A 6 mm motor can stands in a round plastic pod on a toy quadcopter. We need the cover that centres the can's upper end and keeps it from climbing out. Take the pod's top face as z = 0, on the motor's axis.

- Pod: 9.0 mm outside diameter. Two barbs at ±x, each 2.4 mm wide, reach 4.8 mm radius; their undersides are at z = −2.25.
- Can: top at z = 2.75, with a turning 0.8 mm shaft above it.
- Propeller hub, 4.3 mm across, turns from z = 3.9 upward.
- Struts leave the pod 55° either side of the x axis, so anything below z = 0 stays within y = ±3 mm.
- Upward load: 0.17 N of thrust plus 0.35 N from a 20 g knock on the 1.8 g motor.
- Goes on by hand from above and comes off for repair. Dry rooms.
- 800,000 a year.

PP suits a cover that has to snap on and come off again, and at 800,000 a year it is injection moulded. The body is a ring 8.8 mm across and 3.7 mm high, which leaves 0.2 mm under the hub. Its 6.06 mm bore centres the can. A 0.8 mm lip sits 0.15 mm above the can, and its 4.7 mm hole leaves the shaft free.

Two loops, 5.2 mm wide and 0.7 mm thick, hang over the barbs. Their inner radius is 4.55 mm, so each springs out 0.25 mm. Bending over 2.4 mm, the strain is about 1.5 × 0.7 × 0.25 / 2.4² = 4.6%, acceptable in PP for a few fittings. A bevel inside the bar starts it over the barb.

The loops lie outside the ring, so their windows are open from above. The cavity reaches down through them and the mould needs no slides.

The model, in build123d:

```python
"""Motor cap."""

import math
from functools import cache
from build123d import *

POD_D = 9
POD_TOP_Z = 16.6
BARB_Z = 14.35
BARB_W = 2.4
CAP_D, CAP_H, CAP_T, CAP_HOLE_D, CAP_ROUND = 8.8, 3.7, 0.8, 4.7, 0.7
LOOP_W, LOOP_T, LOOP_BAR, LOOP_RISE, LOOP_PLAY, SNAP_PLAY = 5.2, 0.7, 1.0, 1.7, 0.05, 0.15
BAR_Z = BARB_Z - SNAP_PLAY - POD_TOP_Z
CAN_D = 6
ON_BASE = (Align.CENTER, Align.CENTER, Align.MIN)


def tan(degrees):
    return math.tan(math.radians(degrees))


def near(vertices, *places):
    """The vertex that lies nearest to each place."""
    return [vertices.sort_by_distance((*place, 0))[0] for place in places]


@cache
def make_motor_cap():
    """Stands on the pod's top at z = 0; its two loops hang over the barbs."""
    inner_r = POD_D / 2 + LOOP_PLAY
    outer_r = inner_r + LOOP_T
    with BuildPart() as loops:
        with BuildSketch(Plane.XZ):
            Polygon((inner_r + 0.25, BAR_Z - LOOP_BAR), (outer_r, BAR_Z - LOOP_BAR), (outer_r - 0.05, 0.4), (CAP_D / 2 - 0.2, LOOP_RISE),
                    (CAP_D / 2 - 0.2, 0), (inner_r, 0), (inner_r, BAR_Z - LOOP_BAR + 0.45), align=None)
        revolve(axis=Axis.Z)
        Box(2 * POD_D, LOOP_W, 3 * CAP_H, mode=Mode.INTERSECT)
        with Locations((0, 0, BAR_Z)):
            Box(2 * POD_D, BARB_W + 0.3, 2 * CAP_H, align=ON_BASE, mode=Mode.SUBTRACT)
    with BuildPart() as cap:
        with BuildSketch(Plane.XZ) as half:
            bore_r, top_r = CAN_D / 2 + 0.03, CAP_D / 2 - CAP_H * tan(1.5)
            Polygon((bore_r + 0.3, 0), (CAP_D / 2, 0), (top_r, CAP_H), (CAP_HOLE_D / 2, CAP_H), (CAP_HOLE_D / 2, CAP_H - CAP_T), (bore_r, CAP_H - CAP_T), (bore_r + 0.03, 0.3), align=None)
            fillet(near(half.vertices(), (top_r, CAP_H)), CAP_ROUND)
        revolve(axis=Axis.Z)
        add(loops.part)
    return cap.part


result = make_motor_cap()
```
